A rover's wheel axle crosses a sheet-metal arm in two sealed bearings, 15 × 32 × 9 mm, and your part holds them. Along the axle, from the arm's middle, the two 2.66 mm walls have their outer faces at −35 and +35 mm. They can be bored in line, up to 41 mm: in two of the four arms a web between the walls ends 21 mm from the axle's centre. The wheel is on the plus side, and a sprocket hub begins at +46. On the minus side, a flat ring with three M4 screws on a 51 mm circle covers the bearing and goes into the wall with the same screws. The outer bearing takes up to 2.1 kN and the inner 1.2. A side force of 216 N acts along the axle either way. The axle and the aluminium warm differently, so they mustn't fight each other. Four a year, for dusty ground.

Thin walls can't seat a bearing, and two separate seats would have to be lined up. One turned 6061 cartridge through both walls has both seats on one axis. It is 38 mm across and 77 long, from −39 to +38, which puts the bearings' middles 68 mm apart and leaves 8 mm to the sprocket hub.

A 60 × 4 mm flange lies against the inboard wall, with three 4.5 mm holes for the cover's screws.

Only one bearing may fix the axle lengthwise. The inboard seat is 31.98 mm, a press fit, and 9 mm deep, so the cover holds the ring fast and it takes the 216 N. The outboard seat is 32.02 mm and 9.5 deep, so that ring can slide. Between them the bore is 28 mm, which leaves 2 mm shoulders. Around the outboard seat 3 mm of wall remains.

The model, in build123d:

```python
"""Axle housing."""

from build123d import *

CLEAR = {3: 3.4, 4: 4.5, 5: 5.5, 8: 9}  # clearance holes
B6002 = (15, 32, 9)
SEAT_PRESS = 0.02  # their seats are so much under size (N7)
SEAT_SLIDE, SEAT_FLOAT = 0.02, 0.5  # but one seat of each pair is so much over size (H7) and so much deeper
LEAD_IN = 0.5
ARM_W = 70
HOUSING_D, HOUSING_FLANGE, HOUSING_T, HOUSING_PCD, HOUSING_NOSE, HOUSING_BORE = 38, 60, 4, 51, 3, 28
HOUSING_Z = (-ARM_W / 2 - HOUSING_T, ARM_W / 2 + HOUSING_NOSE)
UP = (Align.CENTER, Align.CENTER, Align.MIN)

low, high = HOUSING_Z
with BuildPart() as housing:
    with Locations((0, 0, low)):
        Cylinder(HOUSING_D / 2, high - low, align=UP)
        Cylinder(HOUSING_FLANGE / 2, HOUSING_T, align=UP)
    Hole(HOUSING_BORE / 2)
    with Locations((0, 0, low)):
        Cylinder((B6002[1] - SEAT_PRESS) / 2, B6002[2], align=UP, mode=Mode.SUBTRACT)  # the inboard 6002 is held fast under the cover
    with Locations((0, 0, high)):
        Hole((B6002[1] + SEAT_SLIDE) / 2, B6002[2] + SEAT_FLOAT)  # the outboard one floats
    chamfer(housing.edges().group_by(Axis.Z)[0] + housing.edges().group_by(Axis.Z)[-1], LEAD_IN)
    with PolarLocations(HOUSING_PCD / 2, 3):
        Hole(CLEAR[4] / 2)

result = housing.part
```
